I need the link that turns the arm's vertical first axis into its horizontal second one. Datum: where the axes cross, z up, x along the second axis.

Both neighbours are 126 mm across. Their seams lie at z = −115 and x = 76; leave 1 mm there. From each seam an output flange of 113.9 mm reaches 16 mm into the link. It has twelve radial M4 threads, 6.5 mm past the seam, and a 3 mm pin standing 2.5 mm out. Angles:

- Lower flange, from x toward y: screws from 15° every 30°, pin at 97.5°.
- Side flange, from z toward y: screws from 20° every 30°, pin at 12.5°.

A rubber band, 123.6 mm inside, covers each ring of screws for 10.5 mm from the gap inward; its lip reaches over the gap and seals on the neighbour. Two leads of up to 4 mm pass from flange to flange. Either joint can give 204 N m. Damp, splashing air. Fifty a year.

A hollow bend between two sockets is a casting's job: milled from solid, nine tenths of the block would go as chips, and the inside would have to be undercut behind both shoulders. At fifty a year a sand casting in A356 on one core is right, with both sockets milled and their screw holes drilled in a jig.

Two 126 mm legs meet in a ball, so round the back the outside runs smoothly and the wall stays an even 4.5 mm. In the crook the bare legs would meet in a sharp 90° corner, where a casting can tear as it cools, so a 4 mm fillet rounds it; the milling of the band's step trims it at x = 64. With the side socket's wall behind it, the metal there is about 12 mm thick against 4.5 mm around, so the mould has a chill beside it, to keep that lump from setting last. At 204 N m such a tube sees about 4 MPa, so pouring sets the wall.

Each socket is bored 114 mm, a tenth over its flange, and stops on a 3 mm shoulder 16 mm past the seam. The twelve screws share the torque: 204 / 0.057 / 12 = 300 N each. They are countersunk, so the band lies flat over them in a step 1.2 mm deep. That leaves 4.8 mm of wall for the heads.

A notch open toward the seam slides over each pin, so the link goes on in one position only.

CAD program (FreeCAD, mm):

```python
"""Shoulder."""

import FreeCAD as App
import Part
from FreeCAD import Vector
import math

CLEAR = {2: 2.4, 2.5: 2.9, 3: 3.4, 4: 4.5, 5: 5.5, 6: 6.6, 8: 9, 10: 11}
FLAT_HEAD, FLAT_SUNK = 2.24, 0.25  # ISO 10642: head over thread; how far it lies below the face
LEAD = 0.5  # lead-in chamfer
J1_Z = 930
J2_Z = 1045
J2_SEAM = 76
UPPER_ARM_RISE = 85
SEAM_GAP = 1
BAND_SUNK = 1.2
CROOK_R, CROOK_SUNK, CROOK_END = 4, 0.1, 15  # fillet between the legs; how far its stubs lie under their skin; where it has run out, from either axis


class LARGE:
    radius, wall, band, seam, bolts, m = 63, 4.5, 11, 22, 12, 4
    hub, hub_top, radial_z = 114, 38, 28.5


CLOCK_PIN = (3, 12)
CLOCK_PLAY = 0.1

ORIGIN = Vector(0, 0, 0)
X, Y, Z = Vector(1, 0, 0), Vector(0, 1, 0), Vector(0, 0, 1)


def countersunk(m, depth):
    mouth = FLAT_HEAD * m / 2 + FLAT_SUNK
    return turned([(0, 0.5), (mouth + 0.5, 0.5), (CLEAR[m] / 2, CLEAR[m] / 2 - mouth), (CLEAR[m] / 2, -depth), (0, -depth)])


def turned(corners):
    """A body of revolution about z through corners (radius, z)."""
    points = [Vector(r, 0, z) for r, z in corners]
    return Part.Face(Part.makePolygon(points + points[:1])).revolve(ORIGIN, Z, 360)


def placed(shape, placement):
    return shape.transformed(placement.toMatrix())


def around(radius, count, z, start=0):
    """Places on a cylinder that look outward."""
    outward = App.Placement(Vector(radius, 0, z), App.Rotation(Y, 90))
    return [App.Placement(ORIGIN, App.Rotation(Z, start + 360 * k / count)) * outward for k in range(count)]


SHOULDER_SOCKETS = (
    App.Placement(Vector(0, 0, J1_Z - J2_Z), App.Rotation()),
    App.Placement(Vector(J2_SEAM, 0, 0), App.Rotation(Y, -90)),
)
J1_RING, J2_RING = (
    socket * App.Placement(ORIGIN, App.Rotation(Z, turn))
    for socket, turn in zip(SHOULDER_SOCKETS, (90, 90 - UPPER_ARM_RISE))
)


def radial_spots(j, radius):
    """The ring of screws that holds a link on an output flange; z runs from the seam into the link."""
    return around(radius, j.bolts, j.radial_z - j.seam, 180 / j.bolts)


def link_pin_spot(j):
    """The pin in an output flange's rim that clocks the link; z runs from the seam into the link."""
    return around(j.hub / 2, 1, j.radial_z - j.seam, 90 / j.bolts)[0]


def socket_wall(j):
    """The wall that slides over an output flange, and the shoulder that stops it."""
    buried, bore, top = j.radius - BAND_SUNK - 0.3, j.hub / 2, j.hub_top - j.seam
    return turned([
        (buried, SEAM_GAP), (bore + LEAD, SEAM_GAP), (bore, SEAM_GAP + LEAD), (bore, top),
        (bore - 3, top), (bore - 3, top + 3), (buried, top + 10)])


def cut_socket(body, j, socket):
    """The step for the rubber band, and under it the screws and the notch for the flange's pin."""
    step = j.radius - BAND_SUNK
    band = turned([(step, 0), (j.radius + 2, 0), (j.radius + 2, SEAM_GAP + j.band), (step, SEAM_GAP + j.band)])
    body = body.cut(placed(band, socket)).removeSplitter()
    screw = countersunk(j.m, step - j.hub / 2 + 1)
    body = body.cut([placed(screw, socket * spot) for spot in radial_spots(j, step)]).removeSplitter()
    width, height = CLOCK_PIN[0] + CLOCK_PLAY, 2 * (j.radius - j.hub / 2)
    notch = Part.makeBox(j.band, width, height, Vector(-CLOCK_PIN[0] / 2 - LEAD, -width / 2, -height / 2))
    return body.cut(placed(notch, socket * link_pin_spot(j))).removeSplitter()


def domed(radius, length):
    """A barrel from z = length down to a half sphere round the origin."""
    a = radius * math.sqrt(0.5)
    bottom, side = Vector(0, 0, -radius), Vector(radius, 0, 0)
    arc = Part.Arc(bottom, Vector(a, 0, -a), side).toShape()
    lines = Part.makePolygon([side, Vector(radius, 0, length), Vector(0, 0, length), bottom])
    return Part.Face(Part.Wire([arc] + lines.Edges)).revolve(ORIGIN, Z, 360)


def elbow(radius, down, out):
    """Two legs, along -z and +x, that meet in a ball."""
    below_mitre = Part.makeBox(600, 600, 300, Vector(-300, -300, -300)).rotated(ORIGIN, Y, 45)
    leg_down = domed(radius, down).rotated(ORIGIN, X, 180).common(below_mitre)
    leg_out = domed(radius, out).rotated(ORIGIN, Y, 90).cut(below_mitre)
    return leg_down.fuse(leg_out).removeSplitter()


def shoulder_body(wall=0):
    return elbow(LARGE.radius - wall, J2_Z - J1_Z - SEAM_GAP, J2_SEAM - SEAM_GAP)


def crook_fillet():
    """The casting's fillet between the legs, on two stubs just under their skin, so that it runs out at its ends. The mould has a chill beside it."""
    r, end = LARGE.radius - CROOK_SUNK, LARGE.radius + 2 * CROOK_R
    corners = [(0, -2 * CROOK_END), (CROOK_END, -CROOK_END), (end, -end), (0, -end)]
    points = [Vector(x, -100, z) for x, z in corners]
    wedge = Part.Face(Part.makePolygon(points + points[:1])).extrude(Vector(0, 200, 0))
    # the cylinder's seam is turned away from the crook
    barrel = Part.makeCylinder(r, end + 20, Vector(0, 0, -end - 10)).rotated(ORIGIN, Z, 180)
    stub = wedge.common(barrel)
    crook = stub.fuse(stub.mirror(ORIGIN, Vector(1, 0, 1))).removeSplitter()
    corner = Part.Vertex(r, 0, -r)
    edge = min(crook.Edges, key=lambda e: e.distToShape(corner)[0])
    return crook.makeFillet(CROOK_R + CROOK_SUNK, [edge])


shoulder = shoulder_body()
shoulder = shoulder.fuse(crook_fillet()).removeSplitter()
shoulder = shoulder.cut(shoulder_body(LARGE.wall)).removeSplitter()
for socket, ring in zip(SHOULDER_SOCKETS, (J1_RING, J2_RING)):
    shoulder = shoulder.fuse(placed(socket_wall(LARGE), socket)).removeSplitter()
    shoulder = cut_socket(shoulder, LARGE, ring)

result = shoulder
Part.show(result)
```
